The heated battery box of a polar rover has a floor of 976 × 232 mm inside, and this part insulates it so that no more than 0.8 W/K is lost there, with at most 18 mm of height to spare. Batteries and electronics stand on eight 16 mm posts, which will be cut to suit the insulation; from the floor's centre they lie at 60 and 299 mm to each side lengthwise and 82 mm crosswise. Nuts 11 mm across hang down 4 mm at 299 mm lengthwise and 54 mm crosswise. One is needed, glued in, for air at -30 °C.

Since the posts carry the load, the insulation can be soft. Closed-cell foam takes up no melt water and conducts about 0.04 W/mK. At 15 mm thick, 0.224 m² lose 0.224 × 0.04 / 0.015 = 0.6 W/K, within both limits.

The sheet is 974 × 230 mm, 1 mm short of the walls all round, so it drops in flat without buckling.

Twelve holes of 16 mm are cut through it: eight fit closely round the posts, and four give the hanging nuts room. With one size of hole and a plain outline, it is laser cut in one pass, and it fits either way round.

The model, in build123d:

```python
"""Floor foam."""

from functools import cache
from build123d import *

BASE = (Align.CENTER, Align.CENTER, Align.MIN)
LEFT, RIGHT = SIDES = (-1, 1)
BOX_L = 980
BOX_W = 236
BOX_T = 2
FOAM = 15
BATTERY = (165, 197, 170)
BATTERY_PLAY = 0.5
BATTERY_GAP = 12
ROOM_L = BOX_L - 2 * (BOX_T + FOAM)
ROOM_W = BOX_W - 2 * (BOX_T + FOAM)
HOLD_DOWN_Y = 54
CRADLE_L, CRADLE_W = (size + 2 * (BATTERY_PLAY + BOX_T) for size in (2 * BATTERY[0] + BATTERY_GAP, BATTERY[1]))
CRADLE_X = (ROOM_L - CRADLE_L - 1) / 2
CHASSIS_FEET = 60
BEARER_X = (-CRADLE_X, -CHASSIS_FEET, CHASSIS_FEET, CRADLE_X)
MOUNT_Y = (-82, 82)


def plate(length, width, t, holes=()):
    """A flat blank about the origin, with (x, y, diameter) holes."""
    with BuildPart() as part:
        Box(length, width, t, align=BASE)
        for x, y, d in holes:
            with Locations((x, y)):
                Cylinder(d / 2, t, align=BASE, mode=Mode.SUBTRACT)
    return part.part


MOUNTS = [(x, y) for x in BEARER_X for y in MOUNT_Y]
STUDS = [(s * CRADLE_X, e * HOLD_DOWN_Y) for s in SIDES for e in SIDES]
POST_D = 16


@cache
def make_floor_foam():
    return plate(ROOM_L + 2 * FOAM - 2, ROOM_W + 2 * FOAM - 2, FOAM, [(x, y, POST_D) for x, y in MOUNTS + STUDS])


result = make_floor_foam()
```
